In a sack gripper, flat links work in pairs, one on each side of the part that they drive. This pin joins both links to that part at one end.

Along the pin, from the outer face of the first link:
- first link: 0 to 8 mm, hole 16 mm;
- driven part: 8.5 to 38.5 mm, with a 16 mm dry bush in the first and the last 10 mm;
- second link: 39 to 47 mm, hole 16 mm.

The pin should turn in the bushes and not in the first link. It must come out for service from one side, and must not fall out.

Load: 2.3 kN across the pin, taken half by each link, while it rocks through less than 60°. About a million strokes, in dust.

1,200 a year.

Each link takes 1.16 kN, and its middle lies 9.5 mm from the middle of the nearest bush. That bends the pin with 11 N m, or 27 MPa at 16 mm. The bushes see 1,160 / (16 x 10) = 7 MPa. Strength is no problem, so C45 turned from bar will do.

The fits share out the motion. Under the head the pin is 16.04 mm over 8 mm, and is pressed into the first link. From there on it is 15.96 mm, and runs freely in the bushes and the second link.

A head, 24 mm across and 4 mm high, stops it on one side. On the other a circlip sits in a groove of 15.2 mm, which begins 0.6 mm beyond the second link, so the links are never clamped. A nose of 3 mm backs the groove.

For service this circlip and the one at the links' other end come off, and the first link is drawn out with both pins. Both ends are chamfered by 1 mm.

The part in FreeCAD (millimetres):

```python
"""Link pin. The first link's outer face lies on z = 0; the head stands above it, and the pin runs down from it, toward -z."""

import FreeCAD as App
import Part
from FreeCAD import Vector

RUN_FIT = 0.04  # comes off the pin where it runs free, H8/f7
PRESS_FIT = 0.04  # goes onto the pin where it is pressed in, H7/s6
LEAD_IN = 1
LINK_CLIP = {"d": 16, "groove": 15.2, "slot": 1.1}
LINK_T = 8
LINK_PLAY = 0.5
CROSSHEAD = (30, 86, 30)
LINK_GRIP = CROSSHEAD[0] + 2 * (LINK_PLAY + LINK_T)


def turned(steps):
    """Turned about z: steps of (diameter, from, to)."""
    cylinders = [Part.makeCylinder(d / 2, abs(b - a), Vector(0, 0, min(a, b))) for d, a, b in steps]
    return cylinders[0].multiFuse(cylinders[1:]).removeSplitter()


def rims(piece, *places):
    """The circular edges at these (diameter, height)."""
    circles = [e for e in piece.Edges if isinstance(e.Curve, Part.Circle)]
    return [e for e in circles for d, z in places if abs(2 * e.Curve.Radius - d) + (e.Curve.Center - Vector(0, 0, z)).Length < 1e-3]


PIN_HEAD_STEP, PIN_HEAD_H, PIN_PLAY, PIN_NOSE = 8, 4, 0.6, 3


def clip_groove(clip, grip):
    """From and to, below the face that the pin starts at."""
    return -grip - PIN_PLAY, -grip - PIN_PLAY - clip["slot"]


clip = LINK_CLIP
grip = LINK_GRIP
pressed = LINK_T

shank, head, (a, b) = clip["d"] - RUN_FIT, clip["d"] + PIN_HEAD_STEP, clip_groove(clip, grip)
pin = turned([
    (head, 0, PIN_HEAD_H),
    (clip["d"] + PRESS_FIT, -pressed, 0),
    (shank, a, -pressed),
    (clip["groove"], b, a),
    (shank, b - PIN_NOSE, b),
])
pin = pin.makeChamfer(LEAD_IN, rims(pin, (head, PIN_HEAD_H), (shank, b - PIN_NOSE)))

result = pin
Part.show(result)
```
